Job: pass the blow of a turning robot column on to a buffer. The column's dog pushes the part along a curved steel slideway until the leading buffer meets the slideway's end.

Datum: slideway floor and turning axis. The slideway spans radii 383.85 to 428.15 and is 41.3 deep under a lid 15 thick. The lid's slot is open from radius 397 to 422. The dog covers radii 403 to 447, its underside 64 above the floor; the column's underside is at 85. The dog is 40 long and must make contact with its middle 5.3° from yours.

Two buffers, 40 across and 85 long, with M10 studs 12 long, point along the curve. Each must meet its end wall square on; its middle lies 12.2° from yours. They crumple at 90 kN. It slides in dust with a film of oil. 400 per year.

The dog strikes high and the buffer pushes back low, so the nose is a short cantilever. Contact lies about 32 mm above the body. With a nose 23 wide and 36 long, 90,000 × 32 / 4,900 mm³ gives about 590 MPa. That calls for tempered 42CrMo4; mild steel would bend. Body and nose are milled from one block, since a screwed or welded nose would put a joint at that section.

The body is 44 wide, 41 high and 88 long, curved like the slideway, with 0.3 mm of play. The nose rises 41 mm, through the lid and 18 mm past the dog's underside, and stays 3 mm below the column.

Each end face is square to its buffer's line and has an M10 thread at mid height. The buffer therefore crumples straight. Tumbling takes off burrs that would score the slideway, and the surface is blackened.

The part in FreeCAD (millimetres):

```python
"""Stop slider. A curved block with one nose, which stands up through the lid into the dog's way."""

import math
import FreeCAD as App
import Part
from FreeCAD import Vector


def polar(radius, angle):
    return radius * math.cos(math.radians(angle)), radius * math.sin(math.radians(angle))


PITCH = {3: 0.5, 4: 0.7, 5: 0.8, 6: 1, 8: 1.25, 10: 1.5, 12: 1.75, 14: 2, 16: 2, 20: 2.5, 24: 3}
BUFFER_STUD = (10, 12)
LONG_BUFFER = 85

SLIDER_R = 406
DOG_SIZE = (44, 40, 36)
SLIDER_WIDTH = 44
SLIDER_H = 41
NOSE_RADII = (398, 421)
NOSE_H = 41
NOSE_ANGLE, BUFFER_ANGLE = 5.3, 12.2  # from the slider's middle to that of the dog when they touch, and to that of each buffer


def beside_slider(room):
    return [SLIDER_R + k * (SLIDER_WIDTH / 2 + room) for k in (-1, 1)]


SLIDER_ENDS = [App.Placement(Vector(0, 0, 0), App.Rotation(Vector(0, 0, 1), k * BUFFER_ANGLE))
               * App.Placement(Vector(SLIDER_R - 1, -k * LONG_BUFFER / 2, SLIDER_H / 2),
                               App.Rotation(Vector(0, 0, 1), Vector(0, k, 0))) for k in (-1, 1)]


def bow(radii, angle, past, z=0):
    """A piece of a ring about the origin; its ends lie parallel to the radii at that angle to either side of x, and so far past them."""
    inner, outer = ([Vector(*polar(r, k * (angle + math.degrees(math.asin(past / r)))), z) for k in (-1, 0, 1)] for r in radii)
    edges = [Part.Arc(*outer), Part.LineSegment(outer[2], inner[2]),
             Part.Arc(*inner[::-1]), Part.LineSegment(inner[0], outer[0])]
    return Part.Face(Part.Wire([edge.toShape() for edge in edges]))


def drill_depth(d, depth):
    """The full diameter's depth: taps need room beneath them."""
    return depth + 2 * PITCH[d]


def drill_size(d):
    return round(d - PITCH[d], 2)


def tapped_hole(d, depth, point=140):
    """A tapped hole down from the origin, with its drill point."""
    r, deep = drill_size(d) / 2, drill_depth(d, depth)
    tip = r / math.tan(math.radians(point / 2))
    thread = Part.makeCylinder(d / 2, depth + 1, Vector(0, 0, -depth))
    drill = Part.makeCylinder(r, deep, Vector(0, 0, -deep))
    cone = Part.makeCone(0, r, tip, Vector(0, 0, -deep - tip))
    return thread.multiFuse([drill, cone]).removeSplitter()


nose = bow(NOSE_RADII, NOSE_ANGLE, -DOG_SIZE[1] / 2, SLIDER_H).extrude(Vector(0, 0, NOSE_H))
body = bow(beside_slider(0), BUFFER_ANGLE, -LONG_BUFFER / 2).extrude(Vector(0, 0, SLIDER_H))
part = body.fuse(nose).removeSplitter()

buffer_hole = tapped_hole(BUFFER_STUD[0], BUFFER_STUD[1] + 3)
for end in SLIDER_ENDS:
    part = part.cut(buffer_hole.transformed(end.toMatrix()))

result = part
Part.show(result)
```
